The axle of a driven wheel on an indoor sports robot. Distances run inward along the axis from the wheel's mid-plane.

- Wheel: 30 mm wide, bore 15 mm, with a 5 mm keyway. It is held from outside by an M6 screw and a washer.
- A loose spacer fills 15 to 24 mm.
- Two ball bearings, 15 x 32 x 9 mm, lie at 24 to 33 and 50 to 59 mm. Their inner rings are 20.4 mm across.
- A coupling hub with a 12 mm bore and a 4 mm keyway grips the inner end, from 67 to 78 mm.
- The wheel carries up to 350 N and drives with up to 160 N at its rim.
- Peak torque is 12 N m, reversing in every rally.
- 60 axles are wanted a year.

Wheel load and drive force together make √(350² + 160²) = 385 N, which acts 28.5 mm outside the first bearing's middle. The 15 mm journal sees 385 × 28.5/331 = 33 MPa. The 12 mm end carries the torque at 35 MPa in shear. Both leave ample room for keyways and reversal in 42CrMo4, which is turned, ground on the journals and blackened.

A 19 mm collar from 33 to 50 mm sets the bearings apart and stays below the inner rings' 20.4 mm. The end screw clamps wheel, spacer and first inner ring against it. For this the axle ends at −14.5 mm, half a millimetre inside the wheel's face, so the washer presses on the wheel and not on the axle.

The journals are made for a press fit. The wheel's seat is 0.02 mm under size, so the wheel comes off by hand. The key seats are 5 x 20 and 4 x 16 mm.

The model, in CadQuery:

```python
"""Wheel axle."""

import cadquery as cq

BIG_GEARHEAD = (52, 65, 32, 3, 42, 12, 25, 4)
WHEEL_OUT = 42
WHEEL_BLOCK = (68, 52, 42)
BLOCK_LIP = 3
WHEEL_BEARING = (15, 32, 9, 20.4)  # 6002: bore, outside, width, inner ring
BLOCK_FROM, BLOCK_TO = WHEEL_OUT - WHEEL_BLOCK[2] / 2, WHEEL_OUT + WHEEL_BLOCK[2] / 2
BELL_SPIGOT = 4
BEARINGS_AT = (BLOCK_FROM + BLOCK_LIP, BLOCK_TO - BELL_SPIGOT - WHEEL_BEARING[2])
AXLE_COLLAR, AXLE_FROM, AXLE_STEP, AXLE_TO = 19, -14.5, 59.5, 78
WHEEL_KEY = (5, 20, 3)
AXLE_KEY = (4, 16, 2.5)
AXLE_KEY_AT = 68.5
JOURNAL = 0.008


def turned(steps, edge=0.5):
    """A round piece about z from steps (diameter, from, to), chamfered at both ends."""
    rim = [point for d, a, b in steps for point in ((d / 2, a), (d / 2, b))]
    (r0, z0), (r1, z1) = rim[0], rim[-1]
    return (
        cq.Workplane("XZ")
        .polyline([(0, z0), (r0 - edge, z0), (r0, z0 + edge), *rim[1:-1], (r1, z1 - edge), (r1 - edge, z1), (0, z1)])
        .close()
        .revolve(360, (0, 0), (0, 1))
    )


def key_seat(key, d, at):
    """The seat of a DIN 6885 key on the +x side of a shaft about z."""
    floor = cq.Plane(origin=(d / 2 - key[2], 0, at), xDir=(0, 0, 1), normal=(1, 0, 0))
    return cq.Workplane(floor).slot2D(key[1], key[0]).extrude(key[0])


AXLE_STEPS = [
    (WHEEL_BEARING[0] - 0.02, AXLE_FROM, BEARINGS_AT[0]),
    (WHEEL_BEARING[0] + JOURNAL, BEARINGS_AT[0], BEARINGS_AT[0] + WHEEL_BEARING[2]),
    (AXLE_COLLAR, BEARINGS_AT[0] + WHEEL_BEARING[2], BEARINGS_AT[1]),
    (WHEEL_BEARING[0] + JOURNAL, BEARINGS_AT[1], AXLE_STEP),
    (BIG_GEARHEAD[5] - 0.02, AXLE_STEP, AXLE_TO),
]
AXLE_TAP = (6, 15)  # diameter, depth

tap = cq.Workplane("XY", origin=(0, 0, AXLE_FROM)).circle(AXLE_TAP[0] / 2).extrude(AXLE_TAP[1])

axle = (
    turned(AXLE_STEPS)
    .cut(key_seat(WHEEL_KEY, WHEEL_BEARING[0], 0))
    .cut(key_seat(AXLE_KEY, BIG_GEARHEAD[5], AXLE_KEY_AT))
    .cut(tap)
)

result = axle
```
